An articulated machine bends at an upright king pin, and something solid must end its steering at 37° each way. Take the pin's axis as datum, x rearward and heights from the joint's middle. The front frame's yoke plates have their outer faces at 60 mm above and below, and are 66 mm wide to each side at the pin, growing to 75 mm at x = −110. A bearing housing of 100 mm diameter stands out to 70 mm. The rear frame's tongues lie between 72 and 84 mm; when straight, their edges run from (−48, ±36) to (95, ±300). The steering cylinder can press with 2.3 kN m, shared between top and bottom. Stay behind x = −145, as a stowed pin's head lies just ahead of that. Yearly need: 200, two per machine.

The tongue's own edge can do the stopping, so the stop only has to offer it a face at the right angle. I turn the edge by 37° and lay the face along it, from 25 to 68 mm from the tongue's corner. The outline is symmetrical, so one block stops both directions.

It is laser-cut from 25 mm S355 and welded flat on the yoke plate. It reaches from 60 to 85 mm, past the tongue's full 12 mm thickness. Contact is 43 × 12 = 516 mm², centred on a lever of 55 mm. Each block then takes 2,300 / 0.055 / 2 = 21 kN, or about 40 MPa.

The block is 134 mm wide, which leaves 5 to 8 mm of yoke plate at each side for the weld. Its nearest face is 64 mm from the axis and clears the bearing housing by 14 mm.

The part in FreeCAD (millimetres):

```python
"""Steering stop. The origin is on the pin's axis, at the yoke plate's outer face, 60 mm from the joint's middle; z runs outward."""

import FreeCAD as App
import Part
from FreeCAD import Vector

STEER_LOCK = 37


def mirrored(half):
    """A whole outline from the half that has a positive first coordinate."""
    return [*half, *[(-u, v) for u, v in half[::-1]]]


TONGUE_W = 600
TONGUE_NOSE = (-48, 36)
LOCK_STOP_T, LOCK_STOP_X, LOCK_STOP_SPAN = 25, -110, (25, 68)  # the tongues' edges meet it over this span
WALL_X = 115

TONGUE_HALF = [TONGUE_NOSE, (WALL_X - 20, TONGUE_W / 2), (WALL_X, TONGUE_W / 2)]

lock = App.Rotation(Vector(0, 0, 1), STEER_LOCK)
nose, wing = (lock.multVec(Vector(x, y, 0)) for x, y in TONGUE_HALF[:2])
edge = (wing - nose).normalize()
inner, outer = (nose + edge * run for run in LOCK_STOP_SPAN)

points = [Vector(x, y, 0) for y, x in mirrored([(inner.y, inner.x), (outer.y, outer.x), (outer.y, LOCK_STOP_X)])]
stop = Part.Face(Part.makePolygon(points + points[:1])).extrude(Vector(0, 0, LOCK_STOP_T))

result = stop
Part.show(result)
```
